Front housing of a drill chuck, 4,000 a year. Distances are rearward from the nose.

- Body: 13.9 mm spigot, shoulder at 1.5, seats 15.54 mm (2 to 8) and 15.71 mm (12.5 to 16.3). The front seat must hold 7.7 N m; the rear only locates.
- Three 5.45 mm jaws at 14°, centrelines 2.41 mm off axis at 0, spreading rearward.
- Nut: front face 16.15, crown 27.8 mm across with tips at 16.25. You keep it from moving forward.
- Sleeve: 28.0 mm spigot from 19, 29.6 mm band from 24.2.
- Pinion: radial axis at 13, 30.9° from a jaw, counter-clockwise seen from behind. Teeth 8.8 mm across, 12 to 15 mm from the chuck's axis; 4.48 mm pilot inward to 8. Tooth force 630 N.
- An M1.6 screw, 2.3 mm head, 3 mm thread plus 1 mm dog, enters the pilot's 3.1 mm neck, 9.55 mm from the chuck's axis.

Users hold it and lean on it with 100 N. Chips, light oil.

The pinion's pilot turns under load in this piece, so its hole must be hard, while the rest should stay tough for pressing. I use 16MnCr5, turned and milled, case-hardened in the pilot hole only, then ground there and on the seats.

The bores only narrow from the open end, so one side reaches them all. The front seat is 15.5 mm, 0.04 mm tight, for torque. The rear is 15.7 mm, 0.01 mm tight, because only 0.8 mm of wall lies between the pilot hole and the nut chamber.

A 9.2 mm notch clears the pinion and opens into the chamber where the teeth mesh. The pilot hole is 4.5 mm. The screw sits in a 3 mm well, below the surface. Three 6 mm slanted reliefs clear the jaws.

The inner face at 16.05 mm gives the nut 0.1 mm of float. The 28.2 mm skirt has a 0.9 mm wall, which makes the barrel 30 mm. The nose narrows to 20 mm.

CAD program (CadQuery, mm):

```python
"""Cap."""

from math import cos, radians
import cadquery as cq

BARREL_D = 30
NOSE_D = 20
NOSE_CHAMFER = 2.5
CONE_FRONT = 7.5
CONE_BACK = 12.5
CAP_BACK = 24
EDGE, LEAD_IN = 0.3, 0.5
END_PLAY = 0.1
GAP = 0.2
SLANT, JAW_OUT, TIP_R = 14, 12.5, 2.1
JAW_D = 5.45
JAW_LENGTH = 37
JAW_RELIEF = 6
NUT_FRONT = 16.15
CROWN_TEETH = 35
SKIRT_BORE = 28.2
SPIGOT_D, CAP_SEAT_D, CAP_STOP, CAP_SEAT_BACK = 14, 15.5, 1.5, 8
REAR_SEAT_D = 15.7
PINION_AT = 13
NOTCH_D = 9.2
NOTCH_FLOOR = 12
PILOT_HOLE = 4.5
NECK_D = 3.1
NECK_AT = 2.45
SET_D = 1.6
SET_LENGTH = 3
DOG_LENGTH = 1
SET_WELL_D = 3
CAP_FLOOR = NUT_FRONT - END_PLAY
PINION_TURN = 3 * 360 / CROWN_TEETH  # three crown teeth on from jaw A, so that the pilot reaches down beside it
SET_X, SET_SEAT = NOTCH_FLOOR - NECK_AT, NECK_D / 2 + GAP + DOG_LENGTH + SET_LENGTH
JAW_AXIS = cq.Location((TIP_R - JAW_D / 2 / cos(radians(SLANT)), 0, -JAW_OUT), (0, SLANT, 0))


def cap_outside():
    return [(NOSE_D / 2 - NOSE_CHAMFER, 0), (NOSE_D / 2, NOSE_CHAMFER), (NOSE_D / 2, CONE_FRONT),
            (BARREL_D / 2, CONE_BACK), (BARREL_D / 2, CAP_BACK - EDGE), (BARREL_D / 2 - EDGE, CAP_BACK)]


def cap_inside():
    seat, rear_seat = CAP_SEAT_D / 2, REAR_SEAT_D / 2
    return [(SKIRT_BORE / 2, CAP_BACK), (SKIRT_BORE / 2, CAP_FLOOR), (rear_seat, CAP_FLOOR), (rear_seat, CAP_SEAT_BACK + LEAD_IN),
            (seat, CAP_SEAT_BACK), (seat, CAP_STOP), (SPIGOT_D / 2, CAP_STOP), (SPIGOT_D / 2, 0)]


cap = (
    cq.Workplane("XZ")
    .polyline(cap_outside() + cap_inside())
    .close()
    .revolve(360, (0, 0, 0), (0, 1, 0))
    .copyWorkplane(cq.Workplane("YZ", origin=(BARREL_D / 2, 0, 0)))
    .pushPoints([(0, PINION_AT)])
    .cboreHole(PILOT_HOLE, NOTCH_D, BARREL_D / 2 - NOTCH_FLOOR, BARREL_D / 2)
    .copyWorkplane(cq.Workplane("ZX", origin=(0, BARREL_D / 2, 0)))
    .pushPoints([(PINION_AT, SET_X)])
    .cboreHole(SET_D, SET_WELL_D, BARREL_D / 2 - SET_SEAT, BARREL_D / 2)
)

jaw_relief = cq.Workplane(cq.Plane(JAW_AXIS)).circle(JAW_RELIEF / 2).extrude(JAW_LENGTH)
for i in range(3):
    cap = cap.cut(jaw_relief.rotate((0, 0, 0), (0, 0, 1), i * 120 - PINION_TURN))

result = cap
```
